Two cameras in a robot's head tilt together by 20° up and down, while each pans on a servo of its own. The piece wanted joins those two pan servos to the tilt servo. The datum is the tilt axis, midway between the eyes. The tilt servo's spline (4.8 mm across, M2 thread in its end) points along the axis and ends 7.8 mm to the left; its mounting fills 9.1 mm above and below the axis. The pan axes stand upright, 48 mm to each side, and the undersides of the pan servos' ears must lie 30 mm below the tilt axis, which puts the cameras on it. Their bodies are 22.8 × 12.2 mm, with ear holes 8.6 mm outboard and 19.2 mm inboard of the pan axis. Each one's lead, 2 mm thick, leaves the middle of the body's outboard end, 12.9 mm below the ears. Each side carries about 30 g. The tilt servo gives 0.06 N m. Two pieces a year, indoors.

Keeping the cameras on the tilt axis means that the bar has to hang below it. I print it in PA12 powder as one piece, so that both pan axes stay parallel without adjustment.

A 4.5 × 8 mm riser drops from the hub to a crossbar 10 mm wide and 5 mm thick. The bar's top is 30 mm below the axis, about 21 mm under the tilt servo's mounting, so it swings 20° freely.

The hub's bore is 4.5 mm, so that the 4.8 mm spline presses its own teeth into it, 0.15 mm deep, as the M2 screw draws the hub on. A bore as wide as the spline would leave only the screw's friction to turn the bar.

At each end a 5 mm plate takes a pan servo in a window that is open at the front and 0.3 mm clear on its other three sides, with 1.6 mm pilot holes for its screws. The servos' long sides point inward, which keeps the bar to about 122 mm.

Each pan servo slides in from the front, with its lead below the plate. It couldn't go down through a closed window with its lead on: the lead needs 2 mm at the end of the body, and the window leaves 0.6 mm there at most. The 2.7 mm rail behind each window carries the plate's outer end; even a side's whole 30 g at the outer screw, 26 mm out, bends it with less than 1 MPa.

Even with all 60 g taken 35 mm below the axis, a 20° tilt needs 0.06 × 9.81 × 0.035 × sin 20° = 0.007 N m of the 0.06.

The part in CadQuery (millimetres):

```python
"""Eye bar."""

import cadquery as cq

CLEAR = {2: 2.4}
MICRO_LENGTH, MICRO_WIDTH, MICRO_AXIS, MICRO_UP = 22.8, 12.2, 6.1, 6.8
MICRO_EARS, MICRO_HOLES = 32.3, 27.8
MICRO_COLLAR, MICRO_SPLINE, MICRO_SPLINE_H = 4, 4.8, 3
SEAT_T, HUB_D, HUB_T = 5, 10, 4.5
SPLINE_BITE = 0.15  # how deep the servo's spline presses its own teeth into the hub
EYE_X, EYE_SEAT_Z = 48, -30

MICRO_TOP = MICRO_UP + MICRO_COLLAR + MICRO_SPLINE_H
MICRO_MIDDLE = MICRO_AXIS - MICRO_LENGTH / 2
HUB_TOP = MICRO_TOP + 2
EYE_SERVO_X = -6

seat_x = EYE_X + MICRO_MIDDLE
seats = [(side * seat_x, 0) for side in (1, -1)]
ear_holes = [(x + side * MICRO_HOLES / 2, 0) for x, _ in seats for side in (1, -1)]
hub_x = EYE_SERVO_X + HUB_TOP - HUB_T

base = cq.Workplane("XY", origin=(0, 0, EYE_SEAT_Z - SEAT_T))
hub = cq.Workplane("YZ", origin=(hub_x, 0, 0))

# A plate under the ears of each micro servo, joined by the bar
bar = base.rect(2 * (EYE_X - 20), 10).extrude(SEAT_T)
bar = bar.union(base.pushPoints(seats).rect(MICRO_EARS + 4, MICRO_WIDTH + 6).extrude(SEAT_T))

# The windows are open at the front, where the servos slide in with their leads on
window_back = (MICRO_WIDTH + 0.6) / 2
window_front = -MICRO_WIDTH
bar = bar.cut(
    base.pushPoints([(x, (window_back + window_front) / 2) for x, _ in seats])
    .rect(MICRO_LENGTH + 0.6, window_back - window_front)
    .extrude(SEAT_T)
)
bar = bar.cut(base.pushPoints(ear_holes).circle(0.8).extrude(SEAT_T))

# A hub that goes on a micro servo's spline, on its upright
upright_h = SEAT_T - EYE_SEAT_Z
bar = bar.union(hub.center(0, -upright_h / 2).rect(8, upright_h).extrude(HUB_T))
hub = cq.Workplane("YZ", origin=(hub_x, 0, 0))
bar = bar.union(hub.circle(HUB_D / 2).extrude(HUB_T))
bar = bar.cut(hub.circle(CLEAR[2] / 2).extrude(HUB_T))
bar = bar.cut(hub.circle(MICRO_SPLINE / 2 - SPLINE_BITE).extrude(MICRO_TOP - (HUB_TOP - HUB_T)))

result = bar
```
